A circuit breaker's spring fingers slide over this piece and draw 1,250 A through it.

- The fingers need a cylinder 49 ±0.1 mm across and grip its last 15 to 25 mm. They must ride on without catching.
- Its foot stands on a flat copper bar, 10 mm thick with a 17 mm hole. The nose is 110 mm above the bar.
- An M16 thread, 34 mm deep, lies under the bar on the same axis. A cap screw with a conical washer 39 mm across is to be reached from the nose end, and must sit wholly below the nose. Head and washer are 20.3 mm high.
- Fault: 25 kA for 3 s, and 1.5 kN sideways 20 mm below the nose.
- Air at 36 kV surrounds it; avoid sharp edges.
- 6,000 a year.

Everything here is round about one axis, so I turn it from copper bar and silver plate it for a low, steady contact resistance.

The outside is a plain 49 mm cylinder. A 3 mm radius at the nose lets the fingers ride up, and the inner rim is rounded to 1 mm.

A 40 mm bore, 30 mm deep, takes the washer and sinks the screw's head almost 10 mm below the nose. The remaining wall is 4.5 mm thick, with 629 mm² of section: 2.0 A/mm² in service. Below the bore 80 mm of copper has only the 17 mm screw hole. That makes the screw long, so it stretches more when tightened and loses less of its pull when the joint settles.

The side force has a lever of 90 mm to the foot, 135 Nm, which bends the section there at about 13 MPa. The foot is faced flat, with a 0.5 mm chamfer, so that it beds fully on the bar.

CAD program (FreeCAD, mm):

```python
"""Fixed contact."""

import FreeCAD as App
import Part
from FreeCAD import Vector

CHAMFER = 0.5
CONTACT_D, CONTACT_L, NOSE_R, NOSE_IN_R = 49, 110, 3, 1  # fixed contact 49 for a 1250 A tulip
CONTACT_BORE = 40
CONTACT_FOOT = 80
M16_CLEAR = 17

contact = Part.makeCylinder(CONTACT_D / 2, CONTACT_L)
top = [e for e in contact.Edges if abs(e.CenterOfMass.z - CONTACT_L) < 0.001]
contact = contact.makeFillet(NOSE_R, top)
bottom = [e for e in contact.Edges if abs(e.CenterOfMass.z) < 0.001]
contact = contact.makeChamfer(CHAMFER, bottom)

contact = contact.cut(Part.makeCylinder(M16_CLEAR / 2, CONTACT_L))
contact = contact.cut(
    Part.makeCylinder(CONTACT_BORE / 2, CONTACT_L - CONTACT_FOOT, Vector(0, 0, CONTACT_FOOT))
)
mouth = [
    e
    for e in contact.Edges
    if abs(e.CenterOfMass.z - CONTACT_L) < 0.001 and abs(e.Curve.Radius - CONTACT_BORE / 2) < 0.001
]
contact = contact.makeFillet(NOSE_IN_R, mouth)

result = contact
Part.show(result)
```
